Hanging from a robot's deviation axis beside the patient's wrist, this link carries a crossbar with the hand's drive. A 16 mm spindle on that axis reaches 11 mm past the link's near face; it has a flat 7 mm from its centre and an M8 thread in its end. A steel washer round the spindle, 23 mm across, stands between that face and the inner ring of the spindle's bearing. The post is 3 mm from that face and has a curved slot, 4.2 mm wide and 5 deep on a 23.5 mm radius, for a stop pin that stands to the rear of the axis, 48 degrees below horizontal at neutral. The crossbar's top is 76 mm below the axis. It is 40 mm wide, with a 6.6 mm slot in the middle and 4.05 mm slots 13.5 mm to each side; it slides along them, must stay square and is clamped by an M6 stud from below. A cable clip with an M4 screw sits behind the link, 57 mm down. The hand's 50 N gives 12 N m of bending, the drive 5.8 N m. Ten a year.

I mill the link from 6061-T6, 40 mm wide like the crossbar and 15 thick. Across the spindle's seat, the weakest place, 12 N m makes about 13 MPa; the thickness is there for stiffness and for the holes in the foot.

The seat is 11.5 mm deep for 11 mm of spindle. The M8 countersunk screw therefore pulls on a 3.5 mm web and draws the link tight against the washer, not against the spindle's end. A set screw from the round head bears on the flat and fixes the angle.

The foot has an M6 thread 18 mm deep for the clamp stud, and four reamed 3.97 mm holes for pressed guide pins. Two pins 8 mm apart run in each outer slot, which keeps the bar square while it slides. They leave 1.5 mm of wall at the faces. A 9 mm deep reamed hole holds the stop pin, and an M4 thread in the rear edge takes the clip.

The model, in CadQuery:

```python
"""Drop link. The origin is on the deviation axis, in the face toward the post; +y is up, +x to the rear, +z away from the post."""

import math
import cadquery as cq


def polar(radius, degrees):
    return radius * math.cos(math.radians(degrees)), radius * math.sin(math.radians(degrees))


PITCH = {2.5: 0.45, 3: 0.5, 4: 0.7, 5: 0.8, 6: 1, 8: 1.25, 16: 1.5}
CORE = {2.5: 2.05, 3: 2.5, 4: 3.3, 5: 4.2, 6: 5, 8: 6.8, 16: 14.5}
SUNK_HEAD = 2.24  # ISO 10642: head over thread
TIGHT_HOLE = 3.97  # for pins that stand free
LEAD_IN, REAM_STOCK, REAM_PAST = 0.5, 0.2, 0.5
STOP_R = 23.5
STOP_ANGLE = -48
STOP_PIN_IN = 9
LINK_T = 15
LINK_W = 40
LINK_DROP = 76
GUIDE_Y = 13.5
GUIDE_PIN_IN = 10
LINK_THREAD = 18
LINK_CLIP_Z = -57  # the screw of the clip that holds the sensor's lead behind the link
GUIDE_X = 4  # two pins in each outer slot keep the crossbar square
SPINDLE_D = 16
HUB_WEB, HUB_HOLE = 3.5, 12  # under the end screw's head, half a millimetre clear of the spindle's end
CABLE_CLIP_THREAD = 8

CENTRE = [(0, 0)]


def underside(x, y):
    """A workplane in the face toward the post, looking out of the link."""
    return cq.Workplane(cq.Plane(origin=(x, y, 0), xDir=(1, 0, 0), normal=(0, 0, -1)))


def seat(body, plane, places, d, depth, lead=LEAD_IN):
    return body.copyWorkplane(plane).pushPoints(places).cskHole(d, d + 2 * lead, 90, depth)


def core_depth(thread, depth):
    return depth + 3 * PITCH[thread]


def tapped(body, plane, places, thread, depth):
    return (
        body.copyWorkplane(plane)
        .pushPoints(places)
        .hole(thread, depth)
        .pushPoints(places)
        .hole(CORE[thread], core_depth(thread, depth))
    )


def reamed(body, plane, places, d, depth):
    """Blind: the drill goes a little deeper than the reamer."""
    return (
        seat(body, plane, places, d, depth, 0.3)
        .pushPoints(places)
        .hole(d - REAM_STOCK, depth + REAM_PAST)
    )


def hub_seat(body, thickness):
    body = seat(body, underside(0, 0), CENTRE, SPINDLE_D, thickness - HUB_WEB)
    return (
        body.copyWorkplane(cq.Workplane("XY", origin=(0, 0, thickness)))
        .pushPoints(CENTRE)
        .cskHole(HUB_HOLE, SUNK_HEAD * 8, 90, HUB_WEB)
    )


def link_outline():
    r = LINK_W / 2
    return (
        cq.Workplane("XY")
        .moveTo(r, 0)
        .threePointArc((0, r), (-r, 0))
        .lineTo(-r, -LINK_DROP)
        .lineTo(r, -LINK_DROP)
        .close()
    )


LINK_FOOT = cq.Workplane("XZ", origin=(0, -LINK_DROP, LINK_T / 2))
GUIDE_PINS = [(sy * GUIDE_Y, sx * GUIDE_X) for sx in (-1, 1) for sy in (-1, 1)]
LINK_LOCK = cq.Workplane("ZX", origin=(0, LINK_W / 2, LINK_T / 2))
STOP_PIN = polar(STOP_R, STOP_ANGLE)
LINK_CLIP = cq.Workplane("YZ", origin=(LINK_W / 2, LINK_CLIP_Z, LINK_T / 2))

link = link_outline().extrude(LINK_T)
link = hub_seat(link, LINK_T)
link = reamed(link, underside(*STOP_PIN), CENTRE, TIGHT_HOLE, STOP_PIN_IN)
link = link.copyWorkplane(LINK_LOCK).pushPoints(CENTRE).hole(4, LINK_W / 2)
link = tapped(link, LINK_FOOT, CENTRE, 6, LINK_THREAD)
link = reamed(link, LINK_FOOT, GUIDE_PINS, TIGHT_HOLE, GUIDE_PIN_IN)
link = tapped(link, LINK_CLIP, CENTRE, 4, CABLE_CLIP_THREAD)

result = link
```
